A brushless fan motor has its magnets turning outside and its coils inside. The core carries the coils and the magnets' flux.

- Magnets: ten poles, inside diameter 117.6 mm, 70 mm long, about 0.36 T in the gap. The gap must be at least 0.5 mm.
- Torque 7.2 N·m at 2,970 rpm.
- It is pressed on an aluminium tube, 54.06 mm over its knurl. The tube has a shoulder at one end and stops 65 mm beyond it.
- Twelve tooth coils of 62 turns, 1.0 mm wire, so 124 wires a slot. Insulation takes 1.1 mm on each slot wall.
- The winding needle needs a way 3.2 mm wide into each slot.
- 3,000 a year.

The flux alternates at 5 × 2,970 / 60 = 248 Hz, so the core is a stack of 0.5 mm sheets of M400-50A, stamped and interlocked in the die. One section throughout means one tool.

The outside is 116 mm, which leaves a 0.8 mm gap, and the stack is 65 mm long to use the whole tube. Each tooth gathers the flux of a 30.4 mm pitch: 0.36 × 30.4 / 8 = 1.4 T in its 8 mm width. The yoke inside the slots is just over 5 mm deep and carries half of that flux, at about 1 T.

Inside its insulation a slot has about 270 mm². The wires hold 97 mm² of copper, a fill of 36 %, which leaves room for the needle. The mouths are 3.5 mm wide to let it in. The tooth tips thin to 1.5 mm there, three sheet thicknesses, which still punches cleanly.

CAD program (CadQuery, mm):

```python
"""Stator core."""

import math

import cadquery as cq

CORE_R = 58
CORE_L = 65
TUBE_R = 27
SLOTS, TOOTH, SLOT_IN, SLOT_OUT, SLOT_MOUTH = 12, 8, 32, 55, 3.5


def slot_band(inner, outer):
    """The twelve-sided ring between two distances along the teeth."""
    across_corners = 2 / math.cos(math.pi / SLOTS)
    return (
        cq.Workplane("XY")
        .polygon(SLOTS, outer * across_corners)
        .polygon(SLOTS, inner * across_corners)
        .extrude(CORE_L)
        .rotate((0, 0, 0), (0, 0, 1), 180 / SLOTS)
    )


teeth = (
    cq.Workplane("XY")
    .polarArray((TUBE_R + CORE_R) / 2, 0, 360, SLOTS)
    .rect(CORE_R - TUBE_R, TOOTH)
    .extrude(CORE_L)
)
slots = slot_band(SLOT_IN, SLOT_OUT).cut(teeth)

slot_mouths = (
    cq.Workplane("XY")
    .polarArray(SLOT_OUT, 180 / SLOTS, 360, SLOTS)
    .rect(10, SLOT_MOUTH)
    .extrude(CORE_L)
)

core = (
    cq.Workplane("XY")
    .circle(CORE_R)
    .circle(TUBE_R)
    .extrude(CORE_L)
    .cut(slots)
    .cut(slot_mouths)
)

result = core
```
